- Spins the incoming air in a filter bowl, so that water is thrown out, and keeps the regulator valve above in place while the filter is changed.
- Heights are below the ports' axis. Body: a 17.4 mm tube ending at 14.5, threaded M14 x 1 inside up to 9.
- Valve: head 8.5 mm across, its underside at 10.4 closed and 11.9 open; clean air must pass round it.
- Return spring: 5.8 mm outside, 4.6 mm inside, to stand at 18; up to 10 N.
- Filter element: 19 mm outside, 14 mm bore, top at 25, to be centred. Its holder screws in from below with M12 x 1, its tip at 20.3.
- Bowl: 28.4 mm bore at this height. Dirty air comes down outside the tube.
- Clean side: at least 25 mm² free.
- Water, oil traces, 16 bar all round.
- 20,000 a year.

Two air streams pass here, dirty air down the outside and clean air up the middle, and I want both in one piece. Acetal doesn't swell in water and makes usable threads, so this is a single moulding.

The neck screws into the body until its shoulder meets the tube's end. Its bore, 10.4 mm at the top, leaves about 28 mm² round the open valve head. Three spokes carry a 6 mm hub for the spring, with a 4 mm peg to centre it; about 44 mm² stays free round them. Below the spokes follow the M12 socket and a 19.2 mm cup, 1 mm deep, for the element.

Outside, ten vanes join the hub to a 27.8 mm shroud, which nearly fills the bowl so that little air slips past unspun. They lean 3.4 mm over 3 mm of height. Seen from above they don't overlap, so the tool draws them straight, with no slide for each vane. The threads don't draw straight: the M12 socket needs an unscrewing core, and the M14 neck two slides or an unscrewing ring.

The model, in OpenSCAD:

```openscad
// Deflector. Screwed into the body, it keeps the valve in while the element is changed; the holder screws into it from below.

$fn = 96;

DRAFT = 0.6;
PLAY = 0.2;
VALVE_TUBE_Z = -14.5;
VALVE_THREAD = [14, 1];
TAIL_D = 4;
// the return spring's seat in the deflector
SPIDER_Z = -18;
SPIDER_T = 1.5;
SPIDER_D = 6;
ELEMENT_D = 19;
ELEMENT_Z = -49;
ELEMENT_LENGTH = 24;
HOLDER_THREAD = [12, 1];
DEFLECTOR_D = 27.8;
DEFLECTOR_Z = -23;
DEFLECTOR_H = 3;
VANES = 10;
VANE_CHORD = 5;
VANE_T = 1.6;
DEFLECTOR_TOP_Z = -10.5;
DEFLECTOR_TUBE_D = 16.4;
DEFLECTOR_BORE = 10.2;
ELEMENT_TOP_Z = ELEMENT_Z + ELEMENT_LENGTH;

// What draft takes off a diameter over that height.
function lean(height, angle = DRAFT) = 2 * abs(height) * tan(angle);

// Revolves corners [diameter, z] about the z axis.
module turned(outline)
    rotate_extrude()
        polygon([for (p = outline) [p[0] / 2, p[1]]]);

neck = VALVE_THREAD[0];
socket = HOLDER_THREAD[0];
roof = SPIDER_Z - SPIDER_T;
low = DEFLECTOR_Z - DEFLECTOR_H;
cup = ELEMENT_D + PLAY;
hub = ELEMENT_D + 2.4;
shroud = DEFLECTOR_D - 2.2;

// Fillet between the drafted tube and the top of the hub, as [diameter, z].
root_r = 0.5;
root_steps = 12;
root = [for (i = [0 : root_steps])
    let (a = 180 + DRAFT + i * (90 - DRAFT) / root_steps)
    [DEFLECTOR_TUBE_D + 2 * root_r * (1 / cos(DRAFT) - tan(DRAFT) + cos(a)),
     DEFLECTOR_Z + root_r * (1 + sin(a))]];

module body()
    turned(concat(
        [[DEFLECTOR_BORE + lean(DEFLECTOR_TOP_Z - roof), DEFLECTOR_TOP_Z],
         [neck - 1.2, DEFLECTOR_TOP_Z],
         [neck, DEFLECTOR_TOP_Z - 0.6],
         [neck, VALVE_TUBE_Z],
         [DEFLECTOR_TUBE_D - lean(VALVE_TUBE_Z - DEFLECTOR_Z), VALVE_TUBE_Z]],
        root,
        [[hub, DEFLECTOR_Z],
         [hub, low],
         [cup, low],
         [cup, ELEMENT_TOP_Z],
         [socket, ELEMENT_TOP_Z],
         [socket, roof],
         [DEFLECTOR_BORE, roof]]));

module spider() {
    translate([0, 0, roof])
        linear_extrude(SPIDER_T) {
            circle(d = SPIDER_D);
            for (i = [0 : 2])
                rotate(i * 120)
                    translate([0, -SPIDER_T / 2])
                        square([socket / 2, SPIDER_T]);
        }
    // tail that centres the spring
    turned([[0, roof], [TAIL_D, roof], [TAIL_D, SPIDER_Z],
            [TAIL_D - lean(1.5, 5), SPIDER_Z + 1.5], [0, SPIDER_Z + 1.5]]);
}

module vane()
    translate([cup / 2 + 0.3, 0, 0])
        rotate([90, 0, 90])
            linear_extrude((shroud - cup) / 2)
                polygon([[VANE_CHORD / 2, DEFLECTOR_Z],
                         [VANE_CHORD / 2 - VANE_T, DEFLECTOR_Z],
                         [-VANE_CHORD / 2, low],
                         [VANE_T - VANE_CHORD / 2, low]]);

union() {
    body();
    spider();
    turned([[shroud, DEFLECTOR_Z], [DEFLECTOR_D, DEFLECTOR_Z], [DEFLECTOR_D, low], [shroud, low]]);
    for (i = [0 : VANES - 1])
        rotate(i * 360 / VANES)
            vane();
}
```
